- Housing that joins a robot's elbow to its rolling forearm and encloses the roll gears. 100 a year.
- Datum: elbow face x = 0, roll axis y = z = 0.
- Elbow: M8 threads at (y, z) = (81, −95), (62, 94), (−48, 92), (−42, −96); 6 mm pin holes at (−50, −66) and (30, 97).
- Crossed roller bearing, 165 outside × 22, from x = 42 to 64; ten M5 on a 148 circle pass through its outer ring into a clamp ring beyond.
- Hollow gear, 122.5 across, x = 16 to 32; its 80 mm hub runs in a 100 × 10 lip seal behind it.
- Pinion, 32.5 across, at (0, −75); the head of its end screw reaches x = 38.3. Its gearbox bolts to the x = 0 side by four M5 on a 70 circle. An adjusting ring, 56 across and 3 thick, centres it about (1, −75); the ring's arm locks by an M5 at (51, −75).
- Peak roll torque 210 N m. Grease inside, water mist outside.

The case must hold bearing, seal and gearbox in line, at 100 a year. I sand-cast it in A356, treat it to T6 and mill the seats.

The bearing seat, gear chamber and seal seat step down in diameter from the front: 165, 134 and 100 mm. One setting can therefore bore all three on one axis. About 9.5 mm of wall stands round the bearing.

From the elbow side come the 56 mm seat for the adjusting ring, 3.2 deep, with a pocket in which its arm can swing, and a 34 mm pinion room that breaks into the gear chamber.

The four M8 heads bear 10 mm behind the front face. Each has 69 mm² of bare A356 under it, which 25 kN would press with 360 MPa and crush, so I draw the screws to 15 kN, or 220 MPa. At 0.15 friction and a mean radius of 111 mm they then hold 1,000 N m, against 210. A round and a diamond pin place the case, so the distance between the elbow's holes may scatter.

Two side ports let grease in and out.

The part in CadQuery (millimetres):

```python
"""Gear case. J4 is the roll axis. The elbow face, x = 0 in the brief, lies at x = 138 here."""

import math
import cadquery as cq

PITCH = {5: 0.8, 6: 1}
CLEAR = {5: 5.5, 8: 9}
LEAD_IN = 0.5  # chamfer of bores, spigots and shaft ends


def circle_of(across, count, start=0, at=(0, 0)):
    """Spots on a pitch circle."""
    turns = [math.radians(start + k * 360 / count) for k in range(count)]
    return [(at[0] + across / 2 * math.cos(t), at[1] + across / 2 * math.sin(t)) for t in turns]


def across_x(level, spot=(0, 0)):
    """A workplane across the J4 axis, its x along y and its y along z."""
    return cq.Workplane("YZ", origin=(level, *spot))


def holes(face, spots, profile):
    """Round holes along the workplane's normal, from a profile of (diameter, depth)."""
    tool = (
        cq.Workplane("XZ")
        .polyline([(0, 0)] + [(d / 2, depth) for d, depth in profile])
        .close()
        .revolve(360, (0, 0, 0), (0, 1, 0))
        .val()
    )
    return face.pushPoints(spots).eachpoint(lambda place: tool.moved(place), True)


def seat(face, spots, d, depth):
    """A bore that fits, H7, with its lead-in."""
    return holes(face, spots, [(d + 2 * LEAD_IN, 0), (d, LEAD_IN), (d, depth), (0, depth)])


def reamed(face, spots, d, depth):
    deep = depth + 1
    return holes(face, spots, [(d, 0), (d, deep), (0, deep + 0.3 * (d - 0.1))])


def tapped(face, spots, d, depth):
    core, deep = round(d - PITCH[d], 1), depth + 2.5 * PITCH[d]
    return holes(face, spots, [(d, 0), (d, depth), (core, depth), (core, deep), (0, deep + 0.3 * core)])


ELBOW_FRONT = 138
J4_FACE = 205
GEAR_CASE = [(-54, -110, 12), (94, -110, 12), (94, 30, 60), (76, 110, 14), (-62, 106, 16), (-70, 0, 60)]  # about the J4 axis
GEAR_CASE_BOLTS = [(81, -95), (62, 94), (-48, 92), (-42, -96)]
GEAR_CASE_PINS = [(-50, -66), (30, 97)]
J4_BEARING = (80, 165, 22)
J4_BEARING_AT = 180
J4_OUTER_BOLTS = circle_of(148, 10)
J4_MOTOR_AT = (0, -75)
J4_MOTOR_BOLTS = circle_of(70, 4, 45, at=J4_MOTOR_AT)
J4_CHAMBER = 153
ECCENTRIC_D, ECCENTRIC_SEAT, THROW, ECCENTRIC_ARM = 56, 3.2, 1, 50
ECCENTRIC_AT = (J4_MOTOR_AT[0] + THROW, J4_MOTOR_AT[1])
ECCENTRIC_LOCK = (ECCENTRIC_AT[0] + ECCENTRIC_ARM, ECCENTRIC_AT[1])
J4_PORT_FACE, J4_PORTS = -88.5, [(-22, 166), (22, 166)]  # grease inlet and outlet, as (z, x)

# housing
case_top = J4_FACE - 3
case = across_x(ELBOW_FRONT).polyline([(y, z) for y, z, r in GEAR_CASE]).close().extrude(case_top - ELBOW_FRONT)
for y, z, r in GEAR_CASE:
    corner = cq.selectors.NearestToPointSelector(((ELBOW_FRONT + case_top) / 2, y, z))
    case = case.edges(corner).fillet(r)
case = case.faces(">X").edges().fillet(5)

# pad of the zero mark
pad_foot = cq.Sketch().rect(37, 38).vertices().fillet(4)
pad_top = cq.Sketch().rect(28, 26).vertices().fillet(3)
zero_pad = (
    cq.Workplane("XZ", origin=(184.5, 86, -1))
    .placeSketch(pad_foot, pad_top.moved(cq.Location(cq.Vector(3.5, 0, -12))))
    .loft()
)
case = case.union(zero_pad)

# round bearing housing
bearing_housing = (
    cq.Workplane("XY")
    .moveTo(ELBOW_FRONT, 0)
    .lineTo(ELBOW_FRONT, 92)
    .lineTo(J4_FACE - 3, 92)
    .tangentArcPoint((J4_FACE - 1, 90), relative=False)
    .lineTo(J4_FACE - 1, 89)
    .lineTo(J4_FACE, 89)
    .lineTo(J4_FACE, 0)
    .close()
    .revolve(360, (0, 0, 0), (1, 0, 0))
)
case = case.union(bearing_housing)

# stepped bore on the J4 axis
bearing_r = J4_BEARING[1] / 2
bore = (
    cq.Workplane("XY")
    .polyline([
        (ELBOW_FRONT, 0),
        (ELBOW_FRONT, 43),
        (J4_CHAMBER - 10, 43),
        (J4_CHAMBER - 10, 50),
        (J4_CHAMBER - LEAD_IN, 50),
        (J4_CHAMBER, 50 + LEAD_IN),
        (J4_CHAMBER, 67),
        (J4_BEARING_AT, 67),
        (J4_BEARING_AT, bearing_r),
        (J4_FACE - LEAD_IN, bearing_r),
        (J4_FACE, bearing_r + LEAD_IN),
        (J4_FACE, 0),
    ])
    .close()
    .revolve(360, (0, 0, 0), (1, 0, 0))
)
case = case.cut(bore)

# motor seat with its eccentric
arm_room = (
    across_x(ELBOW_FRONT, ECCENTRIC_AT)
    .polyline([(12, -15), (61, -25), (61, 25), (12, 15)])
    .close()
    .extrude(ECCENTRIC_SEAT)
    .edges("|X")
    .fillet(4.5)
)  # room of the arm
case = (
    case.cut(seat(across_x(ELBOW_FRONT), [ECCENTRIC_AT], ECCENTRIC_D, ECCENTRIC_SEAT))
    .cut(arm_room)
    .cut(tapped(across_x(ELBOW_FRONT + ECCENTRIC_SEAT), [ECCENTRIC_LOCK], 5, 11))
    .cut(across_x(ELBOW_FRONT, J4_MOTOR_AT).circle(17).extrude(39))
    .cut(tapped(across_x(ELBOW_FRONT), J4_MOTOR_BOLTS, 5, 10))
)

# bolts of the bearing's outer ring, sunk from the elbow side
case = case.cut(
    across_x(ELBOW_FRONT).pushPoints(J4_OUTER_BOLTS).circle(5).extrude(18)
).cut(
    across_x(J4_CHAMBER).pushPoints(J4_OUTER_BOLTS).circle(CLEAR[5] / 2).extrude(J4_BEARING_AT - J4_CHAMBER)
)

# pins of the housing joint: a round one and a diamond pin with a wider shank
case = case.cut(reamed(across_x(ELBOW_FRONT), GEAR_CASE_PINS[:1], 6, 11))
case = case.cut(reamed(across_x(ELBOW_FRONT), GEAR_CASE_PINS[1:], 8, 7))

# housing bolts, the first in an open pocket
bolt_pocket = (
    across_x(J4_FACE - 10, GEAR_CASE_BOLTS[0])
    .polyline([(-9, -10), (20, -10), (20, 36), (-9, 36)])
    .close()
    .extrude(10)
    .edges("|X")
    .fillet(6.5)
)
case = (
    case.cut(across_x(J4_FACE - 10).pushPoints(GEAR_CASE_BOLTS).circle(7.5).extrude(10))
    .cut(bolt_pocket)
    .cut(across_x(ELBOW_FRONT - 1).pushPoints(GEAR_CASE_BOLTS).circle(CLEAR[8] / 2).extrude(58))
)

# grease ports
case = case.cut(
    tapped(cq.Workplane("ZX", origin=(0, J4_PORT_FACE - 2, 0)), J4_PORTS, 6, 10)
).cut(
    cq.Workplane("ZX", origin=(0, J4_PORT_FACE + 9, 0)).pushPoints(J4_PORTS).circle(2).extrude(18)
)

result = case
```
